A small camera plane measures its airspeed with a steel tube, 4 mm in diameter and 78 mm long, that points forward from the foam nose; this part holds the tube. Measured from the tube's tip, the air holes at 16 mm must stay in free air, the foam begins to surround the part at about 52 mm, and its seat ends at 72 mm, where the foam reaches 11 mm above the tube's axis. Two soft hoses of 3 mm leave the tube's rear end side by side. A knock may put 10 N sideways on the tip, the nose stands in the sun, and 4,000 are needed a year.

The part must grip a thin tube well ahead of soft foam and spread a knock over a larger seat. ASA stands sunlight, and injection moulding suits a small round part at 4,000 a year.

It starts at 38 mm, 22 mm behind the air holes. A neck of 8 to 9 mm diameter holds the tube over 11.5 mm. At 48 mm a 10 N knock gives 0.48 N m; on a section of 68 mm³ that is 7 MPa, low for ASA.

From there a cone widens to a skirt of 19 to 20 mm, which bears on the foam up to 72 mm. Cone and skirt are hollow, with about 1.8 mm of wall at the skirt, so the plastic cools evenly.

Every outside diameter grows toward the rear, and the bore opens from 4.1 to 4.3 mm the same way. The mould therefore pulls along the axis without slides, and the gate sits on the hidden rear edge.

The model, in build123d:

```python
"""Probe holder. Along z, as far from the origin as from the probe's tip."""

from build123d import *

PROBE_D = 4
HOLDER = [(4, 38), (4.5, 48), (9.5, 58), (10, 72)]  # radius, distance from the tube's tip along z
GLUE_GAP = 0.1

(_, nose), (_, neck), (r_cone, cone), (r_back, back) = HOLDER
bore = (PROBE_D + GLUE_GAP) / 2
with BuildPart() as holder:
    with BuildSketch(Plane.XZ):
        with BuildLine():
            Polyline((bore, nose), *HOLDER, (r_back - 1.8, back), (r_cone - 1.8, cone + 0.5), (bore + 1, neck + 1.5), (bore + 0.11, neck + 1.5), close=True)
        make_face()
    revolve(axis=Axis.Z)

result = holder.part
```
